Users of our tile saw set the cutting width by a rule along the front of the table. Take the blade's centre plane and the top of the frame's rim as datum; the blade's rim is 2 mm thick. The rule rests on two plastic ledges 1 mm below the rim's top, from 199 to 5.5 mm left of the blade and from 20 to 185 mm right of it, each 21 mm deep front to back. Screw bosses for 2.9 mm screws stand 207 mm to the left and 193 mm to the right, 11 mm below the rim's top. Bevelled tiles slide across at rim level, so nothing may stand above it. The fence can be used on either side of the blade. It gets wet and gritty. Annual quantity: 20,000.

The ledges leave exactly 1 mm, so the rule is 1 mm strip, flush with the rim, and a bevelled tile passes over it. I choose aluminium 5052-H32, pierced, marked and blanked in a progressive die, then bent; the alloy resists the water without a coating.

Its face is 384 mm long and 17.5 mm wide. Screw heads on its face would catch tiles, so each end steps down into an ear 8 mm wide, screwed to the low bosses through a 3.2 mm hole. Two round holes would allow the 400 mm between the 2.9 mm screws to be only 0.3 mm out. A moulded frame can miss by more (0.2% of 400 mm is 0.8 mm), and forcing the ears over would bow the rule above the rim. The left ear's hole is therefore a slot 3.2 mm wide and 5 mm long, lengthwise to the rule, and the screws may be 1.2 mm out.

People want the width of the finished piece, not the distance to the blade's centre. Each side therefore has its own zero at the face of the 2 mm rim, and reads to 195 mm on the left and 180 mm on the right. Millimetre ticks are 2.5 mm long, fives 5 mm and tens 8 mm, all 0.3 mm wide and 0.2 mm deep.

With ticks alone, one would have to count thirteen long ones to set 130 mm. Figures 3 mm high and 0.2 mm deep therefore stand at every ten, in the 8 mm left free in front of the long ticks, with a single 0 for both sides. They are made up of straight strokes as wide as the ticks.

The part in CadQuery (millimetres):

```python
"""Scale."""

import cadquery as cq

RIM_Z = 166
SCALE_X, SCALE_Y, SCALE_Z, SCALE_T = (-190, 194), (-217, -199.5), RIM_Z, 1  # level with the rim: a bevelled tile's lower edge passes over both
EAR_W, EAR_L, EAR_Z, EAR_HOLE = 8, 13, 155, 3.2  # the scale's ears, which are screwed down in the gutter
EAR_SLOT = 5  # length of the left ear's hole, since the moulded frame's screws can be 0.8 out
SCALE_SCREWS = [(x, sum(SCALE_Y) / 2) for x in (SCALE_X[0] - 8, SCALE_X[1] + 8)]
BLADE_X = 9
BLADE_RIM = 2

TICK_W, TICK_Y = 0.3, SCALE_Y[1] - 1.5
TICKS = [(BLADE_X + way * (BLADE_RIM / 2 + k), 2.5 if k % 5 else 5 if k % 10 else 8) for way, last in ((-1, 195), (1, 180)) for k in range(last + 1)]

# figures at every ten, in front of the long ticks; a single 0 stands between the two zero ticks
FIGURE_Y, DIGIT_PITCH = TICK_Y - 11, 2.4
FIGURES = [(BLADE_X, "0")] + [(BLADE_X + way * (BLADE_RIM / 2 + k), str(k)) for way, last in ((-1, 195), (1, 180)) for k in range(10, last + 1, 10)]
DIGITS = [(x + DIGIT_PITCH * (i - (len(figure) - 1) / 2), digit) for x, figure in FIGURES for i, digit in enumerate(figure)]
# a digit's straight strokes: middle, width, height, and the digits that have the stroke
STROKES = [
    (0, 1.35, 1.8, TICK_W, "02356789"),
    (0, 0, 1.8, TICK_W, "2345689"),
    (0, -1.35, 1.8, TICK_W, "0235689"),
    (-0.75, 0.75, TICK_W, 1.5, "045689"),
    (0.75, 0.75, TICK_W, 1.5, "0234789"),
    (-0.75, -0.75, TICK_W, 1.5, "0268"),
    (0.75, -0.75, TICK_W, 1.5, "03456789"),
    (0, 0, TICK_W, 3, "1"),
]

t, y, z = SCALE_T, sum(SCALE_Y) / 2, SCALE_Z
ear = (
    cq.Workplane("XZ", origin=(0, y, 0))
    .moveTo(-1, z)
    .lineTo(0, z)
    .tangentArcPoint((2 * t, z - 2 * t), relative=False)
    .lineTo(2 * t, EAR_Z + 2 * t)
    .tangentArcPoint((3 * t, EAR_Z + t), relative=False)
    .lineTo(EAR_L, EAR_Z + t)
    .lineTo(EAR_L, EAR_Z)
    .lineTo(3 * t, EAR_Z)
    .tangentArcPoint((t, EAR_Z + 2 * t), relative=False)
    .lineTo(t, z - 2 * t)
    .tangentArcPoint((0, z - t), relative=False)
    .lineTo(-1, z - t)
    .close()
    .extrude(EAR_W / 2, both=True)
)

strip = (
    cq.Workplane("XY", origin=(sum(SCALE_X) / 2, y, z - t))
    .box(SCALE_X[1] - SCALE_X[0], SCALE_Y[1] - SCALE_Y[0], t, centered=(True, True, False))
    .union(ear.mirror("YZ").translate((SCALE_X[0], 0, 0)))
    .union(ear.translate((SCALE_X[1], 0, 0)))
    .cut(cq.Workplane("XY", origin=(0, 0, EAR_Z)).pushPoints(SCALE_SCREWS[:1]).slot2D(EAR_SLOT, EAR_HOLE).extrude(t))
    .cut(cq.Workplane("XY", origin=(0, 0, EAR_Z)).pushPoints(SCALE_SCREWS[1:]).circle(EAR_HOLE / 2).extrude(t))
)

for length in (2.5, 5, 8):
    places = [(x, TICK_Y - length / 2) for x, tick in TICKS if tick == length]
    strip = strip.cut(cq.Workplane("XY", origin=(0, 0, z)).pushPoints(places).rect(TICK_W, length).extrude(-0.2))

for dx, dy, wide, high, digits in STROKES:
    places = [(x + dx, FIGURE_Y + dy) for x, digit in DIGITS if digit in digits]
    strip = strip.cut(cq.Workplane("XY", origin=(0, 0, z)).pushPoints(places).rect(wide, high).extrude(-0.2))

result = strip
```
